Inside a 1.5 m tall waiter robot, a welded frame carries arms, trays and head. We need its vertical members, 600 a year.

- Four stand between a foot plate and a cap plate whose facing sides are 769 mm apart. Their centres form a rectangle 80 mm long and 120 mm wide.
- Heights from the foot plate: short rungs join front and rear members at 276 and 509 mm, longer ones join the rear pair at 216 and 449 mm, tray supports butt on the front pair at 276 mm, and a 30 mm shoulder bar lies against the rear pair at 721 mm.
- All of these joints are welded.
- Worst load: a push of 100 N from the side, 739 mm above the foot plate, at which the robot is about to tip over.
- Cable bundles are tied along the members.
- Indoors, with damp cleaning nearby.

Flat faces matter most here, because rungs, tray supports and shoulder bar all butt against the member and should need no notching. That points to square tube: 20 × 20 × 1.5 mm in S235, which welds readily.

Take the push with no help from the rungs. 100 N at 739 mm is 74 N m, or 18.5 N m for each of four tubes. With the rounded corners taken off, the section modulus is about 601 mm³, so the stress is 31 MPa. The top moves about 2.8 mm, which is little enough for a robot that carries drinks.

Each piece is sawn square to 769 mm and has no holes. Cable ties go right round the tube, and the tube's rounded corners don't cut them. Coating waits until the frame is welded, so paint doesn't spoil the joints.

CAD program (FreeCAD, mm):

```python
"""Upright."""

import FreeCAD as App
import Part
from FreeCAD import Vector

DECK_T = 3
TOP_DECK_Z = 353
TOP_DECK_TOP = TOP_DECK_Z + DECK_T
TUBE, TUBE_WALL, SPINE_T, SPINE_TOP = 20, 1.5, 5, 1130
SPINE_Z = TOP_DECK_TOP + SPINE_T

UPRIGHT_L = SPINE_TOP - SPINE_Z


def rounded_bar(size, radius, length):
    bar = Part.makeBox(size, size, length, Vector(-size / 2, -size / 2, 0))
    corners = [e for e in bar.Edges if abs(e.CenterOfMass.z - length / 2) < 1e-6]
    return bar.makeFillet(radius, corners)


def square_tube(size, wall, length):
    outer = rounded_bar(size, 1.5 * wall, length)
    inner = rounded_bar(size - 2 * wall, 0.5 * wall, length)
    return outer.cut(inner)


result = square_tube(TUBE, TUBE_WALL, UPRIGHT_L)
Part.show(result)
```
